Inner plate of a car door latch: it backs up the shafts and carries the release levers. Datum: catch shaft's axis in the plate's front face, x down the door, y the way the striker enters, depth behind.

- Shafts with 6.5 mm tails at (0, 0) and (36, 1), loaded in a crash with 2,500 and 1,950 N sideways. Tie rivets, 4 mm, at (-21, -1) and (27.5, -16).
- Lever pivots, 4 mm tails: (-8, 8) and (48, 9). A 1.5 mm link runs between the plate and the first lever. That lever's tail comes to rest against an edge at x = -21.5, near y = -19, depth 6.
- A nylon tunnel passes through, x 5.2 to 21, up to y = 12.5. Below y = -8 it flares, to x 3.6 to 23.6 at y = -22. It ends at depth 13.
- A 4 mm pin swings through at 12.5 mm round (36, 1), from 88 to 103 degrees.
- A 5 mm peg, 11 mm from (48, 9), must be stopped at -103 and -75 degrees.
- The inside handle's lever turns parallel to the xz plane, about x = 3.5, depth 31, near y = -17; 150 N on its rod.
- A return spring hooks on at x = -16, depth 12.2.
- Salt water. 200,000 a year.

One piece can serve as bearing plate and bracket if a flange is bent from it, which saves a second part and its rivets. It is 2 mm C45, made in a progressive die, then hardened and zinc plated. The catch shaft bears with 2,500/(6.5 x 2) = 190 MPa.

The flange folds back at 90 degrees with a 3 mm inside radius and carries the inside lever's pivot. Embossed pads, 1.7 mm high on the plate and 1.4 mm on the flange, lift the levers off the sheet. The first leaves the link its room.

A notch clears the tunnel. It leaves only 1.7 mm beside the catch shaft's hole, the spot to watch in a pull test. The pin gets a straight slot 5 mm wide. The peg's slot is 5.6 mm wide and its ends are the stops. A hole and an edge notch in the flange take the spring's loop.

The model, in FreeCAD:

```python
"""Back plate. The origin is on the catch shaft's axis, 15 mm in front of the plate's front face; z runs forward."""

import FreeCAD as App
import Part
from FreeCAD import Vector
from math import atan2, cos, degrees, dist, radians, sin, tan


def polar(r, angle, about=(0, 0)):
    return (about[0] + r * cos(radians(angle)), about[1] + r * sin(radians(angle)))


def bearing(point, about=(0, 0)):
    return degrees(atan2(point[1] - about[1], point[0] - about[0]))


def turned(point, angle, about=(0, 0)):
    """A lever's point, turned about its pivot, which lies at about."""
    return polar(dist((0, 0), point), bearing(point) + angle, about)


T = 2
BEND_R = 3
BACK = -15
REAR = BACK - T
CATCH_AT, PAWL_AT, TIES = (0, 0), (36, 1), [(-21, -1), (27.5, -16)]
INSIDE_AT = (3.5, -46)  # x and z, on the flange
LEVER_AT, LOCK_AT = (-8, 8), (48, 9)
CLEAR = 6
LOCK = 28
PIN_D = 4
TIE_D = 4
SHAFT_TAIL = 6.5
RIVET_TAIL = 4
TAIL_PLAY = 0.15
PAWL_R = 24
BITE = 3.5
DROP = degrees(BITE / PAWL_R)
PIN_AT = (-1, 12.5)
PIN_WAY = [turned(PIN_AT, angle, PAWL_AT) for angle in (DROP + 0.5, -CLEAR - 0.5)]
FLANGE_Y, FLANGE_X = -20, (-21.5, 2.5)
FOLD_Y, FOLD_Z = FLANGE_Y + BEND_R + T, REAR - BEND_R
BACK_PLATE = [(FLANGE_X[1], FOLD_Y), (FLANGE_X[1], -13, 1), (5, -9, 2), (5, 12.8, 3), (21.3, 12.8, 3), (21.3, -9, 10), (23.6, -20.7, 2), (33, -20.7, 3), (33, -8, 3),
              (55, -8, 4), (55, 15.5, 4), (26, 36, 12), (6, 36, 5), (2, 28, 5), (-14, 28, 10), (-28, 3, 5), (-27, -9, 4), (FLANGE_X[0], -13.5, 1), (FLANGE_X[0], FOLD_Y)]
RETURN_X, RETURN_Z, RETURN_R, ANCHOR_HOLE = -18.5, -27.2, 2.5, 2.5  # the return spring's loop goes through a notch and a hole
NOTCH_X, NOTCH_Z = RETURN_X - RETURN_R + ANCHOR_HOLE / 2, [RETURN_Z - FOLD_Z + side * (ANCHOR_HOLE / 2 + 0.1) for side in (1, -1)]
# x and z, from the fold
FLANGE = [(FLANGE_X[0], 0), (FLANGE_X[0], NOTCH_Z[0]), (NOTCH_X, NOTCH_Z[0], 0.8), (NOTCH_X, NOTCH_Z[1], 0.8), (FLANGE_X[0], NOTCH_Z[1]), (FLANGE_X[0], -10.3, 1),
          (-10, -14.5, 14), (-0.5, -35.5, 6), (11, -35.5, 6), (15, -23, 10), (15, -10, 2), (FLANGE_X[1], -10, 1), (FLANGE_X[1], 0)]
FLANGE_HOLE_AT = (RETURN_X + RETURN_R, RETURN_Z)
BACK_HOLES = [(at, d + TAIL_PLAY) for at, d in zip((CATCH_AT, PAWL_AT, *TIES, LOCK_AT), (SHAFT_TAIL, SHAFT_TAIL, TIE_D, TIE_D, RIVET_TAIL))]
PAD_D, PAD_H, INSIDE_PAD_H = 8.2, 1.7, 1.4
FLANGE_BEAD_AT, FLANGE_BEAD = (-3.5, -32.5), (9, 2.6, 0.7)  # x and z; length, width, depth
FLANGE_SLOT, FLANGE_SLOT_W = [(-10.7, -23.2), (-10.7, -25.7)], 2.4
STOP_R = 11
STOP_ANGLE = -103
STOP_D = 5
STOP_SLOT, STOP_SLOT_W = [polar(STOP_R + 0.15, STOP_ANGLE + angle, LOCK_AT) for angle in (1.4, LOCK - 1.4)], STOP_D + 0.6


def outline(corners):
    """A polygon; a corner's third number is its fillet radius."""
    points = [Vector(c[0], c[1], 0) for c in corners]
    rounded = []
    for i, (corner, point) in enumerate(zip(corners, points)):
        if len(corner) == 2:
            rounded.append((point,))
            continue
        r = corner[2]
        to_last = (points[i - 1] - point).normalize()
        to_next = (points[(i + 1) % len(points)] - point).normalize()
        half_angle = to_last.getAngle(to_next) / 2
        reach = r / tan(half_angle)
        middle = point + (to_last + to_next).normalize() * (r / sin(half_angle) - r)
        rounded.append((point + to_last * reach, middle, point + to_next * reach))
    edges = []
    for last, this in zip(rounded[-1:] + rounded, rounded):
        edges.append(Part.LineSegment(last[-1], this[0]).toShape())
        if len(this) == 3:
            edges.append(Part.Arc(*this).toShape())
    return Part.Face(Part.Wire(edges))


def slot(a, b, width):
    a, b = Vector(a[0], a[1], 0), Vector(b[0], b[1], 0)
    along = (b - a).normalize() * (width / 2)
    side = Vector(-along.y, along.x, 0)
    edges = [
        Part.LineSegment(a - side, b - side),
        Part.Arc(b - side, b + along, b + side),
        Part.LineSegment(b + side, a + side),
        Part.Arc(a + side, a - along, a - side),
    ]
    return Part.Face(Part.Wire([edge.toShape() for edge in edges]))


def sunk(face, plane, depth):
    """A face drawn on a plane, extruded into the sheet."""
    solid = face.extrude(Vector(0, 0, -depth))
    solid.Placement = plane
    return solid


upright = App.Rotation(Vector(1, 0, 0), 90)
back = App.Placement(Vector(0, 0, BACK), App.Rotation())
flange = App.Placement(Vector(0, FLANGE_Y, 0), upright)

plate = sunk(outline(BACK_PLATE), back, T)
plate = plate.cut(sunk(slot(*PIN_WAY, PIN_D + 1), back, T))
plate = plate.cut(sunk(slot(*STOP_SLOT, STOP_SLOT_W), back, T))

# the bend and the flange
section = Part.makePolygon([
    Vector(FLANGE_X[0], FOLD_Y, REAR),
    Vector(FLANGE_X[1], FOLD_Y, REAR),
    Vector(FLANGE_X[1], FOLD_Y, BACK),
    Vector(FLANGE_X[0], FOLD_Y, BACK),
    Vector(FLANGE_X[0], FOLD_Y, REAR),
])
bend = Part.Face(section).revolve(Vector(0, FOLD_Y, FOLD_Z), Vector(1, 0, 0), 90)
tab = sunk(outline(FLANGE), App.Placement(Vector(0, FLANGE_Y, FOLD_Z), upright), T)
plate = plate.fuse(bend).fuse(tab).removeSplitter()

# pads and a bead, pressed through the sheet
(length, width, depth), (x, z) = FLANGE_BEAD, FLANGE_BEAD_AT
half = (length - width) / 2
lever_pad = Part.makeCone(PAD_D / 2 + PAD_H, PAD_D / 2, PAD_H, Vector(*LEVER_AT, BACK), Vector(0, 0, -1))
inside_pad = Part.makeCone(PAD_D / 2 + INSIDE_PAD_H, PAD_D / 2, INSIDE_PAD_H, Vector(INSIDE_AT[0], FLANGE_Y, INSIDE_AT[1]), Vector(0, 1, 0))

# the bead is a tapered bar between two half cones
bar = Part.Face(Part.makePolygon([
    Vector(x - half, z - width / 2 - depth, 0),
    Vector(x - half, z + width / 2 + depth, 0),
    Vector(x - half, z + width / 2, -depth),
    Vector(x - half, z - width / 2, -depth),
    Vector(x - half, z - width / 2 - depth, 0),
])).extrude(Vector(2 * half, 0, 0))
ends = []
for end_x, angle in [(x - half, 90), (x + half, -90)]:
    end = Part.makeCone(width / 2, width / 2 + depth, depth, Vector(end_x, z, -depth), Vector(0, 0, 1), 180)
    end.rotate(Vector(end_x, z, 0), Vector(0, 0, 1), angle)
    ends.append(end)
bead = bar.multiFuse(ends).removeSplitter()
bead.Placement = flange

pads = [(lever_pad, Vector(0, 0, -T)), (inside_pad, Vector(0, T, 0)), (bead, Vector(0, T, 0))]
for pad, through in pads:
    plate = plate.fuse(pad.translated(through))
for pad, _ in pads:
    plate = plate.cut(pad)

for at, d in BACK_HOLES + [(LEVER_AT, RIVET_TAIL + TAIL_PLAY)]:
    plate = plate.cut(Part.makeCylinder(d / 2, T + PAD_H, Vector(*at, BACK), Vector(0, 0, -1)))
for at, d in [(INSIDE_AT, RIVET_TAIL + TAIL_PLAY), (FLANGE_HOLE_AT, ANCHOR_HOLE)]:
    plate = plate.cut(Part.makeCylinder(d / 2, T + INSIDE_PAD_H, Vector(at[0], FLANGE_Y, at[1]), Vector(0, 1, 0)))
plate = plate.cut(sunk(slot(*FLANGE_SLOT, FLANGE_SLOT_W), flange, T + INSIDE_PAD_H))

result = plate.removeSplitter()
Part.show(result)
```
